A forward-looking distance sensor sits in a cradle above a rover's deck. Needed, once a year: the base that carries the cradle. Datum: the deck's surface, midway between two frame rails; x along the rover, y across.

- Rails under the 1.5 mm deck sheet have slots for M4 screws at x = 0, y = ±91. The screws are 10 mm long and need 4.5 mm beyond the deck sheet's underside for the slot nut.
- The cradle is a channel turned upside down, 102 mm long. Its floor, 5 mm thick, must rest at z = 26. Its skirts hang 17.7 mm lower, with inner faces at y = ±27.3 and outer faces at ±32.3.
- M4 x 20 screws come up through base and cradle at x = ±30, y = 0, and need 6 mm of thread in the sensor.
- Sensor, cradle and hood weigh under 0.5 kg.
- Outdoors, in sun and rain.

The base must bridge two rails 182 mm apart and lift a narrow cradle by 26 mm. I print it in one piece from PETG filament: a flat plate 8 mm thick with a block on top. At under 0.5 kg the load is no concern.

The block is 54 mm wide, so the cradle's skirts slide over it with 0.3 mm on each side and also locate it. They end at z = 8.3, 0.3 mm above the plate, so the cradle rests on the block and not on its skirts.

The plate is 102 mm long at the block and tapers towards each rail screw, where it ends in a 12 mm radius about the hole. The heads sit in 9 mm recesses on 4 mm of plastic: 4 + 1.5 + 4.5 = 10 mm, the screw's length.

The cradle's screws come from below, so 8 mm recesses go 17 mm up into the block and leave 9 mm under their heads: 9 + 5 + 6 = 20 mm. These recesses need support in printing.

CAD program (CadQuery, mm):

```python
"""Deck base."""

import cadquery as cq

CLEAR = {2.2: 2.6, 2.5: 2.9, 4: 4.5, 5: 5.5, 6: 6.6}
RAIL_Y = 91
BASE_L = 102
BASE_T = 8
PEDESTAL_W = 54
PEDESTAL_H = 26
CRADLE_T = 5
BOX_SCREW = 30
BOTH = (-1, 1)

BASE_SEAT = 4


def make_deck_base():
    half, shoulder = BASE_L / 2, PEDESTAL_W / 2 + CRADLE_T + 2
    tip = RAIL_Y + 22
    base = (
        cq.Workplane("XY")
        .polyline([(0, -tip), (half, -shoulder), (half, shoulder), (0, tip), (-half, shoulder), (-half, -shoulder)])
        .close()
        .extrude(BASE_T)
    )
    base = base.edges("|Z").edges("<Y or >Y").fillet(12)
    base = base.edges("|Z").edges("<X or >X").fillet(8)

    pedestal = cq.Workplane("XY").box(BASE_L, PEDESTAL_W, PEDESTAL_H, centered=(True, True, False))
    base = base.union(pedestal)

    # rail screws, heads sunk from above
    base = (
        base.copyWorkplane(cq.Workplane("XY", origin=(0, 0, BASE_T)))
        .pushPoints([(0, s * RAIL_Y) for s in BOTH])
        .cboreHole(CLEAR[4], 9, BASE_T - BASE_SEAT)
    )
    # box screws, heads sunk from below
    base = (
        base.copyWorkplane(cq.Workplane("YX"))
        .pushPoints([(0, s * BOX_SCREW) for s in BOTH])
        .cboreHole(CLEAR[4], 8, PEDESTAL_H - 9)
    )
    return base


result = make_deck_base()
```
